- Upper side door of a welding cabinet, left and right alike: 600 a year.
- Sideways positions from the cabinet's middle: front and rear walls end at 360 mm, hinge pins stand at 371 mm.
- The walls' outer faces are 640 mm apart. The pins are 8 mm behind the front one.
- Heights above the floor: lower door ends at 694 mm, roof at 1,126 mm.
- Quarter-turn latch: M22 body with two flats 20 mm apart, 575 mm behind the front face, at the door's mid-height.
- Hinge lugs, a stay's rail and an earth stud are welded inside.
- Opens 90°; 50 N push on its free edge.
- Sparks and dust outside; cut edges must be safe to touch.

One sheet has to fit both sides, so its folds and latch hole are symmetrical about mid-height: turned over, the right sheet becomes the left one. Only the parts inside are then welded in different places: the stay's rail and the earth stud go in the sheet's other half, and both hinge lugs move 6 mm, their own thickness, along the sheet, because on either side they must rest on top of the cabinet's lugs.

It is laser cut from 1.5 mm DC01 and folded. A flat sheet of 640 × 426 mm would flap, so all four edges carry 17 mm flanges. They stiffen it and turn the cut edges inward. An open door still exposes these edges, and left square they would not be safe to touch: so the blank is deburred and all its edges are rounded by at least 0.3 mm on both faces before it is folded. With the skin's outer face at 379.5 mm, the flanges end at 362.5 mm, 2.5 mm clear of the walls. At the corners neighbouring flanges, with their ends rounded, come within 0.7 mm of each other, which needs no welding.

The height leaves 6 mm above the lower door. The latch hole is 22.5 mm round with flats 20.2 mm apart, so the latch body can't turn with its knob. The sheet weighs about 3.6 kg.

The model, in CadQuery:

```python
"""Upper side panel. A door on upright pins inside its front edge, with a stay at the top and a quarter-turn latch at the rear.
Drawn lying on its outer face, z = 0, with the flanges up. The origin is the middle of that face, 320 mm behind the cabinet's front
and 913 mm above the floor; x points to the front, and y up on the right door, down on the left one."""

import math
import cadquery as cq

CABINET_TOP = 1126
CABINET_DEPTH = 640
PANEL_T = 1.5
PANEL_DEPTH = 17
EDGE_R = 0.3
UPPER_PANEL = (700, CABINET_TOP)
LATCH_Y = 575
LATCH_D = 22
LATCH_FLATS = 20

bottom, top = UPPER_PANEL
height = top - bottom
radius = PANEL_T
setback = PANEL_T + radius
ear = radius - 0.3


def flange(reach, width):
    """The bend and upright flange on the +x edge of a panel, reach from its middle and width along y."""
    length = width - 2 * setback
    c = math.sqrt(0.5)
    bend = (
        cq.Workplane("XZ", origin=(reach - setback, 0, setback))
        .moveTo(0, -setback)
        .threePointArc((setback * c, -setback * c), (setback, 0))
        .lineTo(radius, 0)
        .threePointArc((radius * c, -radius * c), (0, -radius))
        .close()
        .extrude(length / 2, both=True)
    )
    # All the blank's edges are rounded on both faces before folding; drawn on the flanges' free edges and ends
    leg = (
        cq.Workplane("XY", origin=(reach - PANEL_T, 0, setback))
        .box(PANEL_T, length + 2 * ear, PANEL_DEPTH - setback, centered=(False, True, False))
        .edges("|Z or >Z")
        .fillet(EDGE_R)
    )
    return bend.union(leg)


door = cq.Workplane("XY").box(
    CABINET_DEPTH - 2 * setback, height - 2 * setback, PANEL_T, centered=(True, True, False)
)
side = flange(CABINET_DEPTH / 2, height)
end = flange(height / 2, CABINET_DEPTH)
for angle in (0, 180):
    door = door.union(side.rotate((0, 0, 0), (0, 0, 1), angle))
    door = door.union(end.rotate((0, 0, 0), (0, 0, 1), angle + 90))

latch = cq.Workplane("XY", origin=(CABINET_DEPTH / 2 - LATCH_Y, 0, 0))
latch_hole = (
    latch.circle(LATCH_D / 2 + 0.25)
    .extrude(PANEL_T)
    .intersect(latch.rect(LATCH_FLATS + 0.2, 2 * LATCH_D).extrude(PANEL_T))
)

result = door.cut(latch_hole)
```
